This part is the link between belt and leg at the hip of a wearable frame, and lets the leg swing both fore-and-aft and sideways. Take the hip axis as datum. A 10 mm pin crosses there between two plates 14.2 mm apart and runs in flanged bushes of 12 mm outside diameter with 1 mm flanges; a fixed 7 mm sleeve, 12.8 mm above the pin, must stop the swing at 30 degrees back and 110 forward. The plates are 38 mm wide and end 19 mm below the axis.

The leg hangs on a 6 mm fore-and-aft pin, 28 mm below. Its tongue is 16 mm wide over its bush flanges, with a top of 6 mm radius about that pin. A 5 mm stop pin goes through the tongue, 15 mm from the 6 mm pin and 7.5 degrees inboard of the leg's centre line, and must stop it at 10 degrees in and 25 out. Allow 500 N along the leg. The yearly need is 120, for left and right legs.

Two crossed axes 28 mm apart suggest a hub above and a fork below, milled in one piece. The hub is 12 mm thick, which with two 1 mm flanges leaves 0.2 mm of play between the plates. The fork opens 16.2 mm for the tongue. Its root lies 8 mm above the 6 mm pin, so its 1.5 mm corners end 0.5 mm above the tongue's 12 mm bush flanges. A root at 7 mm would leave the edges of those flanges only 0.01 mm a side instead of 0.1 mm, and they would rub on the corners.

Both stops are curved slots, so no piece has to be added. The hip slot spans 140 degrees at 12.8 mm radius and leaves a rim of only 1.6 mm, the reason for 7075-T6.

The side slots span 35 degrees and reach 7.1 mm from the middle. They would break out of ears as thin as the hub, 6 mm each side, so the ears are 20 mm deep. That is more than the gap between the plates, so they widen only from 33 mm below the hip axis, and pass the plates' edges with over 5 mm to spare at full swing. As the leg's stop pin carries the offset, the slots are central, and one yoke serves both legs.

At 500 N the pin bears on two 9.9 mm ears with about 4 MPa. It is milled from both faces, each ear's slot from its own side, and the cross bore is reamed through both ears in line.

The part in CadQuery (millimetres):

```python
"""Hip yoke."""

from math import cos, radians, sin
import cadquery as cq

HIP_DROP = 28
HIP_BACK = 30
HIP_FORWARD = 110
HIP_IN = 10
HIP_OUT = 25
PLAY = 0.1
BUSH_OD = 12
CROSS_D = 6
SMALL_FLANGE = 1
BUSH_LEAD = 0.5
HUB_R = 18
HUB_T = 12
STOP_R = 12.8
HIP_STOP_D = 7
TONGUE_W = 14
FORK_GAP = TONGUE_W + 2 * SMALL_FLANGE + 2 * PLAY
LEAD = 0.3
HIP_ROOT = 8  # above the cross pin: keeps the root's corners clear of the tongue's bush flanges
SIDE_STOP_R, SIDE_STOP_D, EAR_R, EAR_T, EAR_STEP, EAR_ROUND = 15, 5, 19.6, 20, 5, 3  # the hip's sideways stop


def seat(plane, at, d, depth, lead=LEAD):
    """A reamed through bore with a lead-in at both ends, along the plane's y."""
    r = d / 2
    return (
        cq.Workplane(plane, origin=at)
        .polyline([(0, 0), (r + lead, 0), (r, lead), (r, depth - lead), (r + lead, depth), (0, depth)])
        .close()
        .revolve(360, (0, 0), (0, 1))
    )


def arc_slot(workplane, r, start, sweep, width):
    a, m, b = radians(start), radians(start + sweep / 2), radians(start + sweep)
    inner, outer = r - width / 2, r + width / 2

    def polar(radius, angle):
        return (radius * cos(angle), radius * sin(angle))

    start_cap = (r * cos(a) + width / 2 * sin(a), r * sin(a) - width / 2 * cos(a))
    end_cap = (r * cos(b) - width / 2 * sin(b), r * sin(b) + width / 2 * cos(b))
    return (
        workplane.moveTo(*polar(outer, a))
        .threePointArc(polar(outer, m), polar(outer, b))
        .threePointArc(end_cap, polar(inner, b))
        .threePointArc(polar(inner, m), polar(inner, a))
        .threePointArc(start_cap, polar(outer, a))
        .close()
    )


def fork(root, root_r, bottom):
    gap = FORK_GAP / 2
    return (
        cq.Workplane("XY", origin=(0, 0, -EAR_T / 2))
        .moveTo(-HUB_R, 0)
        .threePointArc((0, HUB_R), (HUB_R, 0))
        .lineTo(HUB_R, bottom)
        .lineTo(gap, bottom)
        .lineTo(gap, root - root_r)
        .tangentArcPoint((-root_r, root_r))
        .lineTo(-gap + root_r, root)
        .tangentArcPoint((-root_r, -root_r))
        .lineTo(-gap, bottom)
        .lineTo(-HUB_R, bottom)
        .close()
        .extrude(EAR_T)
    )


# sections in (Z, Y)
ears = cq.Plane(origin=(HUB_R, -HIP_DROP, 0), xDir=(0, 0, 1), normal=(-1, 0, 0))
swing = HIP_IN + HIP_OUT

neck_top = HIP_DROP + 2 * HUB_R
neck = (
    cq.Workplane(ears)
    .moveTo(0, (neck_top - EAR_STEP) / 2)
    .rect(HUB_T, neck_top + EAR_STEP)
    .extrude(2 * HUB_R)
)
side = (
    cq.Workplane(ears)
    .moveTo(0, -(2 * EAR_R + EAR_STEP) / 2)
    .rect(EAR_T, 2 * EAR_R - EAR_STEP)
    .extrude(2 * HUB_R)
    .intersect(cq.Workplane(ears).circle(EAR_R).extrude(2 * HUB_R))
    .edges("|X")
    .fillet(EAR_ROUND)
    .union(neck)
    .cut(
        arc_slot(cq.Workplane(ears), SIDE_STOP_R, 270 - swing / 2, swing, SIDE_STOP_D + 0.2)
        .extrude(2 * HUB_R)
    )
)

# The seat of two bushes, and a curved stop slot.
hip_stop = arc_slot(
    cq.Workplane("XY", origin=(0, 0, -HUB_T / 2)),
    STOP_R, 90 - HIP_BACK, HIP_BACK + HIP_FORWARD, HIP_STOP_D + 0.2,
).extrude(HUB_T)

yoke = (
    fork(HIP_ROOT - HIP_DROP, 1.5, -HIP_DROP - EAR_R - 1)
    .intersect(side)
    .cut(hip_stop)
    .cut(seat("XZ", (0, 0, -HUB_T / 2), BUSH_OD, HUB_T, BUSH_LEAD))
    .cut(seat("YX", (-HUB_R, -HIP_DROP, 0), CROSS_D, 2 * HUB_R))
)

result = yoke
```
